- Lower of two hub plates, 50 mm apart, of a six-rotor drone. Datum: centre, x towards a leg.
- Arm hinges, 54 mm wide, at 30°, 90° and so on: M4 at radii 164 and 205, 23 mm either side. Folding arms need the space beyond radius 227.
- Legs: M4 at x ±107 and ±132, y ±22. Battery-bay posts: M4 at x ±89.5, y 0 and ±142.
- M3 posts at (165, ±45), repeated every 60°, and at radii 57, 86 and 178 on 60°, 120°, 240° and 300°. Converters: M3 at radius 112, ±24 across, on 60°, 120° and 300°.
- Panels 2 mm thick with 30 mm tabs: at radius 184, ±45 across, every 60°; and at x ±96, y ±100.
- Two 3 mm leads pass at (22, -133).
- Pull in the plane: 1.35 kN per hinge, 3.6 kN per leg.
- Hanging from the six battery-bay posts: 13 kg with packs and payload, 340 N at full thrust.
- A live power board stands 10 mm above.
- 120 a year; low mass matters.

The largest loads lie in the plane of the plate, so a thin sheet will do if its holes hold and it can carry the battery bay. I choose 3 mm phenolic laminate: it insulates under the power board and weighs about half as much as aluminium.

A hinge's 1.35 kN on four M4 screws gives 1,350 / (4 × 4 × 3) = 28 MPa of bearing. A leg's 3.6 kN gives 75 MPa, the highest in the plate, and I want that tested.

The battery bay bends the sheet downward, and in flight only the hinges hold it up. Its two middle posts take about half of the 340 N, 85 N each. Each hangs midway between two hinges, which take 42.5 N apiece, and stands 86.5 mm inside their nearest screws, measured along the arm. Across the 46 mm between those screws that gives 6 × 42.5 × 86.5 / (46 × 3²) = 53 MPa with no help from the upper plate, where phenolic laminate bears about 100 MPa in bending.

The outline is a hexagon 380 mm across its flats. Its corners become ears 58 mm wide that end at radius 213. They support the full width of each 54 mm hinge and stay 14 mm inside the arms' swing.

One routing pass cuts everything. Holes are 4.5 mm for M4 and 3.4 mm for M3. The tab slots are 2.2 mm wide with round ends, as the cutter leaves them, and long enough for a square 30 mm tab. The payload's leads get a 10 mm hole.

The part in build123d (millimetres):

```python
"""Bottom plate."""

import math
from build123d import *

CLEAR = {3: 3.4, 4: 4.5, 5: 5.5}
ARMS = range(6)
PLATE_T = 3
HUB_APOTHEM, EAR_R, EAR_W = 190, 213, 58
WALL_T = 2
TAB_W = 30
SLOT_W = 2.2
PANEL_R = 183
PANEL_TABS = (-45, 45)
STANDOFF_AT = (165, 45)
PANEL_POST_R = 178
PLAIN_SIDES = (60, 120, 240, 300)
HATCH_POST_R = 86
PIVOT_R = 240
CAGE_SCREWS = [(x, y) for x in (-76, -35) for y in (-23, 23)]
PDB_HOLE_R = 57
PDB_HOLE_ANGLES = (60, 120, 240, 300)
FEED_ANGLES = (60, 120, 300)
CONVERTER_R = 112
CONVERTER_SCREWS = (-24, 24)
PAYLOAD_PORT = (22, -133)
BAY_X = 95
BAY_TABS = (-100, 100)
BAY_POSTS = [(x, y) for x in (-89.5, 89.5) for y in (-142, 0, 142)]
LEG_X = 118
LEG_SCREWS = [(x, y) for x in (-11, 14) for y in (-22, 22)]


def polar(r, angle):
    return r * math.cos(math.radians(angle)), r * math.sin(math.radians(angle))


def turned(x, y, angle):
    c, s = polar(1, angle)
    return x * c - y * s, x * s + y * c


def heading(k):
    return -90 + 60 * k


def sheet(outline, thickness, holes=(), slots=()):
    """A routed panel. holes: (x, y, d); slots for tabs: (x, y, angle)."""
    with BuildPart() as panel:
        with BuildSketch():
            add(outline)
            for x, y, d in holes:
                with Locations((x, y)):
                    Circle(d / 2, mode=Mode.SUBTRACT)
            for x, y, angle in slots:
                with Locations((x, y)):
                    SlotCenterToCenter(TAB_W - 0.6, SLOT_W, rotation=angle, mode=Mode.SUBTRACT)
        extrude(amount=thickness)
    return panel.part


def sized(points, d):
    return [(x, y, d) for x, y in points]


HUB_CAGE_SCREWS = [turned(PIVOT_R + x, y, heading(k)) for k in ARMS for x, y in CAGE_SCREWS]
HUB_STANDOFFS = [turned(STANDOFF_AT[0], s * STANDOFF_AT[1], 60 * k) for k in ARMS for s in (-1, 1)]
PANEL_POSTS = [polar(PANEL_POST_R, a) for a in PLAIN_SIDES]
HUB_SLOTS = [(*turned(PANEL_R + WALL_T / 2, t, 60 * k), 60 * k + 90) for k in ARMS for t in PANEL_TABS]
HUB_LEG_SCREWS = [(s * (LEG_X + x), s * y) for s in (1, -1) for x, y in LEG_SCREWS]
HUB_CONVERTER_SCREWS = [turned(CONVERTER_R, t, a) for a in FEED_ANGLES for t in CONVERTER_SCREWS]
PDB_HOLES = [polar(PDB_HOLE_R, a) for a in PDB_HOLE_ANGLES]
HATCH_POSTS = [polar(HATCH_POST_R, a) for a in PDB_HOLE_ANGLES]
BAY_SLOTS = [(s * (BAY_X + WALL_T / 2), t, 90) for s in (-1, 1) for t in BAY_TABS]


def hub_sketch():
    with BuildSketch() as outline:
        RegularPolygon(HUB_APOTHEM, 6, major_radius=False, rotation=30)
        with PolarLocations(EAR_R + 10, 6, 30):
            Rectangle(20, EAR_W, mode=Mode.SUBTRACT)
        with PolarLocations(EAR_R - 20, 6, 30):
            Rectangle(40, EAR_W)
        fillet(outline.vertices(), 4)
    return outline.sketch


m4 = HUB_CAGE_SCREWS + BAY_POSTS + HUB_LEG_SCREWS
m3 = HUB_STANDOFFS + HATCH_POSTS + PANEL_POSTS + HUB_CONVERTER_SCREWS + PDB_HOLES

result = sheet(hub_sketch(), PLATE_T, sized(m4, CLEAR[4]) + sized(m3, CLEAR[3]) + [(*PAYLOAD_PORT, 10)], HUB_SLOTS + BAY_SLOTS)
```
